This is the left side of a compressor cabinet; it also holds up one end of the cooler. Datum: front bottom corner of its outer face; y backward, z up, mm. It stands on a deck. The roof's underside is at z 903.5, the rear panel's inside at y 663.5.

- Deck bolts M8: 20 inward, y 50, 280, 610
- Roof screws M6: 20 inward, y 40, 330, 620
- Rear panel screws M6: 25 inward, z 60, 450, 840
- Two cooler rails, M6: y 72 and 568, each ±11, z 790; 12 kg in all
- Door hinges, welded on at the front: z 30 and 820; a steel bar 40 wide and 5 thick, welded behind the flange from z 10 to 840, spreads their load
- Partition, M6: y 237, z 380 and 720
- Filter, cut-out 177 square: y 110, z 170
- Pipe grommet, hole 44: y 135, z 832
- Isolator shaft: y 390, z 520, four M4 on 48 square
- Supply gland M32, pointing backward: 78 inward, z 520; the rear panel must come off past its cable

A motor with its axis at y 435, z 167 needs air. Earth wires attach inside. 600 yearly.

The wall has to be panel and frame at once, so I fold it as a tray from 1.5 mm DC01. The front and rear flanges are 45 mm wide and serve as posts for the hinges and the rear panel. Those at top and bottom are 35 mm and take the roof and deck screws. Roof and rear screws enter from outside, so their holes are sized for self-clinching M6 nuts.

The supply gland sits further inward than the post reaches. An ear on the rear post, 100 mm high, carries it. The gland thus stays with the wall when the rear panel is removed.

Beside the motor are 52 slots of 8 × 60 mm, together 250 cm². Narrow slots admit air but keep hands out.

All openings are laser cut in the flat, then the tray is folded with closed corners, the hinges and their bar are welded on, and only then is it powder coated. The seats of the three M5 earth studs are masked, as paint would insulate the wires' lugs from the wall.

CAD program (CadQuery, mm):

```python
"""Left wall. The brief's datum lies at x = -158, y = -320, z = 0; x points into the cabinet."""

import cadquery as cq

CLEAR = {3: 3.4, 4: 4.5, 5: 5.5, 6: 6.6, 8: 9, 10: 11, 12: 13.5}  # ISO 273 clearance holes
CLINCH = {4: (5.4, 7.9, 2), 5: (6.4, 8.7, 2), 6: (8.7, 11, 4), 8: (10.5, 12.7, 5.5)}  # self-clinching nuts: shank, body, height
PANEL_STUD = 5
SHEET = 1.5
CAB_LEFT = -158
CAB_BACK = 345
CAB_H = 905
FRAME_Y, POST_W, LIP = -320, 45, 35
VENT_W, VENT_H, VENT_PITCH = 8, 60, (18, 72)
BAY_Y = -100
SUPPLY_X = -80
SUPPLY_Z = 520
GLAND_D = 32  # for 4 x 25 mm2
ISOLATOR_Y = 70
ISOLATOR_HOLES = 48
BAY_FILTER_Z = 170
BAY_FILTER_CUT = 177
COOLER_Z = 810
AIR_PORT_Y = -185
AIR_PORT_Z = 22
RAIL_Y = 248
DRIVE_Y = 115

back, top = CAB_BACK - SHEET, CAB_H - SHEET
width, middle = back - FRAME_Y, (FRAME_Y + back) / 2

WALL_BOLTS = [(CAB_LEFT + 20, y) for y in (-270, -40, 290)]
BAY_SCREWS = [(BAY_Y + 17, z) for z in (380, 720)]
RAIL_SCREWS = [(y + dy, COOLER_Z - 20) for y in (-RAIL_Y, RAIL_Y) for dy in (-11, 11)]
ROOF_SCREWS = [(CAB_LEFT + 20, y) for y in (-280, 10, 300)]
REAR_SCREWS = [(CAB_LEFT + 25, z) for z in (60, 450, 840)]
PANEL_EARTHS = [(-160, 440), (300, 700), (300, 670)]


def block(x, y, z, dx, dy, dz):
    """A box that starts at x and z and is centred on y."""
    return cq.Workplane(origin=(x, y, z)).box(dx, dy, dz, centered=(False, True, False))


def skin(y=0, z=0):
    """A workplane on the outer face of the wall, looking into the cabinet."""
    return cq.Workplane("YZ", origin=(CAB_LEFT, y, z))


# the tray of the side wall, whose front and rear flanges are the cabinet's posts
posts = (
    block(CAB_LEFT, middle, 2 * SHEET, POST_W, width, top - 4 * SHEET)
    .edges("|Z and <X").fillet(2 * SHEET)
    .cut(
        block(CAB_LEFT + SHEET, middle, 0, POST_W, width - 2 * SHEET, top)
        .edges("|Z and <X").fillet(SHEET)
    )
)
lips = (
    block(CAB_LEFT, middle, 0, LIP, width - 4 * SHEET, top)
    .edges("|Y and <X").fillet(2 * SHEET)
    .cut(
        block(CAB_LEFT + SHEET, middle, SHEET, LIP, width, top - 2 * SHEET)
        .edges("|Y and <X").fillet(SHEET)
    )
)
wall = posts.union(lips)

# closed corners
inside = CAB_LEFT + 2 * SHEET
for y in (FRAME_Y + SHEET / 2, back - SHEET / 2):
    wall = wall.union(block(inside, y, 0, POST_W - 2 * SHEET, SHEET, top))
for z in (0, top - SHEET):
    wall = wall.union(block(inside, middle, z, LIP - 2 * SHEET, width - 2 * SHEET - 0.4, SHEET))

# holes in the flanges
wall = (
    wall.copyWorkplane(cq.Workplane("XY"))
    .pushPoints(WALL_BOLTS).circle(CLEAR[8] / 2).cutBlind(SHEET)
    .copyWorkplane(cq.Workplane("XY", origin=(0, 0, top - SHEET)))
    .pushPoints(ROOF_SCREWS).circle(CLINCH[6][0] / 2).cutBlind(SHEET)
    .copyWorkplane(cq.Workplane("XZ", origin=(0, back, 0)))
    .pushPoints(REAR_SCREWS).circle(CLINCH[6][0] / 2).cutBlind(SHEET)
)

# openings and holes in the skin
wall = (
    wall.copyWorkplane(skin(DRIVE_Y, 180))
    .rarray(*VENT_PITCH, 13, 4).rect(VENT_W, VENT_H).cutBlind(SHEET)  # motor air
    .copyWorkplane(skin((FRAME_Y + BAY_Y) / 2, BAY_FILTER_Z))
    .rect(BAY_FILTER_CUT, BAY_FILTER_CUT).cutBlind(SHEET)
    .copyWorkplane(skin())
    .pushPoints(RAIL_SCREWS + BAY_SCREWS).circle(CLEAR[6] / 2).cutBlind(SHEET)
    .pushPoints([(AIR_PORT_Y, COOLER_Z + AIR_PORT_Z)]).circle(44 / 2).cutBlind(SHEET)
    .pushPoints(PANEL_EARTHS).circle(PANEL_STUD / 2).cutBlind(SHEET)
    .copyWorkplane(skin(ISOLATOR_Y, SUPPLY_Z))
    .circle(12 / 2).cutBlind(SHEET)
    .rarray(ISOLATOR_HOLES, ISOLATOR_HOLES, 2, 2).circle(CLEAR[4] / 2).cutBlind(SHEET)
)

# the rear post carries the supply gland
gland_plate = (
    cq.Workplane("XZ", origin=(SUPPLY_X - 15, back, SUPPLY_Z))
    .rect(100, 100).extrude(SHEET)
    .edges("|Y").fillet(8)
)
gland_hole = (
    cq.Workplane("XZ", origin=(SUPPLY_X, back, SUPPLY_Z))
    .circle((GLAND_D + 0.5) / 2).extrude(SHEET)
)

result = wall.union(gland_plate).cut(gland_hole)
```
